Inside a diesel generator's silencer, exhaust gas has to pass from the front chamber through a middle one to the rear chamber. This part leads it there. Datum: the outer face of the silencer's rear head; distances run forward.

- Two baffles, each 3 mm thick, start at 350 and 680 mm. Both have a 152.4 mm hole on one line, and the part is joined to both.
- The rear head is 3 mm thick. The rear chamber lies between it and the first baffle.
- A gas inlet enters the front chamber between 776 and 904 mm and must stay free.
- Gas: about 1.2 m³/s at 480 °C.
- The rear mouth should open near the middle of its chamber, where the first lengthwise resonance has little pressure.
- Soot, condensate and many cold starts.
- 400 a year.

A straight piece of 152.4 mm tube needs no forming, so the only work is a saw cut at each end. In the baffles' 152.4 mm holes, though, it has no play, and tube as it comes can be 1% over size, about 1.5 mm, and then won't go in. So I have asked the baffles' designer to cut both holes to 154 mm; the welds close the gap. I use S235 with a 2 mm wall. It welds readily to the baffles, and there is hardly any pressure across it.

The bore is 148.4 mm, or 17,300 mm². At 1.2 m³/s the gas runs at about 70 m/s.

The length is 520 mm, from 200 to 720 mm. The rear mouth lies 24 mm from the middle of its chamber and 197 mm from the head, so the gas has far more area to turn in than the bore itself. In front, the tube stands 37 mm past the second baffle, enough for a weld all round, and ends 56 mm short of the inlet.

Heat-resistant paint goes on after welding. Condensate will still thin the wall over the years; stainless tube would last longer, but a standby set runs few hours.

CAD program (OpenSCAD, mm):

```openscad
// Transfer tube, a straight length. x runs forward from its rear mouth, which lies 200 mm in front of the brief's datum.

$fn = 256;

PIPE_T = 2;
TRANSFER_L = 520;
TUBE_D = 152.4;
TUBE_BORE = TUBE_D - 2 * PIPE_T;

eps = 0.01;

inside = TUBE_BORE;
outside = TUBE_D;
length = TRANSFER_L;

module sleeve() {
    rotate([0, 90, 0])
        difference() {
            cylinder(d = outside, h = length);
            translate([0, 0, -eps])
                cylinder(d = inside, h = length + 2 * eps);
        }
}

sleeve();
```
